Please design the upper cover of our sample unit. Datum: x from the unit's rear end, y from its centre, z from its underside.

- The cover's rim lies at z 64.5 and matches the lower cover's rim, 280 x 245 mm.
- Its top is at z 101. A control unit stands there on four 20 mm feet at x 34 and 246, y ±86. It weighs 30 N, and someone may lean on it with 50 N.
- Four pillars at x 50 and 230, y ±100 have their shoulders at z 90; their M4 threads reach z 98.
- Chassis walls inside reach y ±118.5 and z 89.
- Panels 237 x 94 mm with 9 mm corners, centred at z 50.5, close both ends. Their outer faces are at x 2 and 278.

It is wiped with 70% ethanol and must be flame-retardant. We need 1,000 a year.

The cover is a trough with open ends, because separate panels close them. At 1,000 a year I mould it in ABS V0 with an even 3 mm wall.

The long edges have a 12 mm radius outside and so 9 mm inside, which follows the panels' corners. Walls and ends lean 1° for the mould. At its narrowest the inside is still 238 mm wide, about 0.5 mm clear of a panel on each side. Inside each open end the wall leans 3° over the last 1.5 mm, where the mould's halves meet.

Four 9 mm bosses come down to the pillars' shoulders at z 90. Their 5 mm holes take M4 inserts and run to z 99: 1 mm past the thread's end, with 2 mm of roof left.

Shared evenly, the load of 80 N is 20 N a foot, but someone who leans on a corner can put nearly all of it on one foot. Only the pillars hold the roof up, so all of it has to cross the roof to them. Each foot stands only 21 mm from a pillar: 80 N x 21 mm = 1,680 N mm. Spread over about 60 mm of the 3 mm roof, whose section modulus is 60 x 3² / 6 = 90 mm³, that is roughly 19 MPa. ABS yields near 40 MPa, so the roof holds.

The part in FreeCAD (millimetres):

```python
"""Upper cover of the sample unit. It is drawn upside down, open upward, and then mirrored into its place: x from the unit's rear end, y from its centre, z from its underside."""

import FreeCAD as App
import Part
from FreeCAD import Vector
from math import radians, tan

LENGTH, WIDTH, HEIGHT = 280, 245, 101
SHELL_H, WALL, EDGE_R, CORNER_R = 36.5, 3, 12, 5
DRAFT = 1  # the shells' walls and ends lean by this
LEAN = tan(radians(DRAFT))
SHUT_OFF, REBATE_L, REBATE_T = 3, 1.5, 0.2  # inside an open end the wall leans by this angle, at which the mould's halves meet
NOSE_X = 283
PILLAR_L = 80
PILLAR_Y = 100
REAR_BOSS = 50
FRONT_BOSS = 230
BOSS_D = 9
SHEET = 2
CHASSIS_Z = 8
FLOOR = CHASSIS_Z + SHEET


def both(*xs, y=PILLAR_Y):
    return [(x, side * y) for x in xs for side in (-1, 1)]


def prism(points, along):
    """A closed outline drawn out to a solid."""
    return Part.Face(Part.makePolygon(points + points[:1])).extrude(along)


def across(side_view, half=WIDTH):
    """A side view drawn out to both sides."""
    return prism([Vector(x, -half, z) for x, z in side_view], Vector(0, 2 * half, 0))


def trough(start, length, inset, high, draft=DRAFT):
    """A shell that is open upward, from start along x; inset by the wall, the room inside it."""
    foot = WIDTH / 2 - inset + (EDGE_R - SHELL_H) * LEAN
    low, top = (foot + (z - EDGE_R) * tan(radians(draft)) for z in (inset, high))
    corners = [(-low, inset), (low, inset), (top, high), (-top, high)]
    body = prism([Vector(start, y, z) for y, z in corners], Vector(length, 0, 0))
    bottom = [e for e in body.Edges
              if e.CenterOfMass.z < inset + 0.01 and abs(e.CenterOfMass.y) > 1]
    return body.makeFillet(EDGE_R - inset, bottom)


def rebate(front=False):
    """The room inside a shell's open end, and all that lies before it."""
    start = LENGTH - REBATE_L if front else REBATE_L - LENGTH
    return trough(start, LENGTH, WALL - REBATE_T, SHELL_H + WALL, SHUT_OFF)


def straight_body(inset):
    return trough(-WALL, NOSE_X + 2 * WALL, inset, HEIGHT)


END = SHELL_H * LEAN
X_SIDE = [(END, 0), (LENGTH - END, 0), (LENGTH, SHELL_H), (0, SHELL_H)]


def blend_roots(body, z, d, radius=1):
    """Rounds the inside corners that are circles of about that diameter at that height."""
    circles = [e for e in body.Edges
               if isinstance(e.Curve, Part.Circle) and e.isClosed()
               and abs(e.Curve.Center.z - z) < 0.01 and abs(2 * e.Curve.Radius - d) < 0.5]
    return body.makeFillet(radius, circles)


def insert_bosses(shell, places):
    """Bosses under a top shell, for the inserts that take the pillars."""
    high = HEIGHT - WALL - FLOOR - PILLAR_L
    feet = [Vector(x, y, FLOOR + PILLAR_L) for x, y in places]
    bosses = [Part.makeCone(BOSS_D / 2, BOSS_D / 2 + high * LEAN, high, foot) for foot in feet]
    holes = [Part.makeCylinder(2.5, high + WALL / 3, foot) for foot in feet]
    shell = shell.fuse(bosses).removeSplitter().cut(holes)
    return blend_roots(shell, HEIGHT - WALL, BOSS_D)


side = across(X_SIDE)
side = side.makeFillet(CORNER_R, [e for e in side.Edges
                                  if e.CenterOfMass.z > SHELL_H - 0.01
                                  and abs(e.CenterOfMass.x - LENGTH / 2) > 1])

shell = straight_body(0).cut(straight_body(WALL))
shell = shell.common(side)
shell = shell.cut([rebate(), rebate(front=True)]).removeSplitter()
shell = shell.mirror(Vector(0, 0, HEIGHT / 2), Vector(0, 0, 1))
shell = insert_bosses(shell, both(REAR_BOSS, FRONT_BOSS))

result = shell
Part.show(result)
```
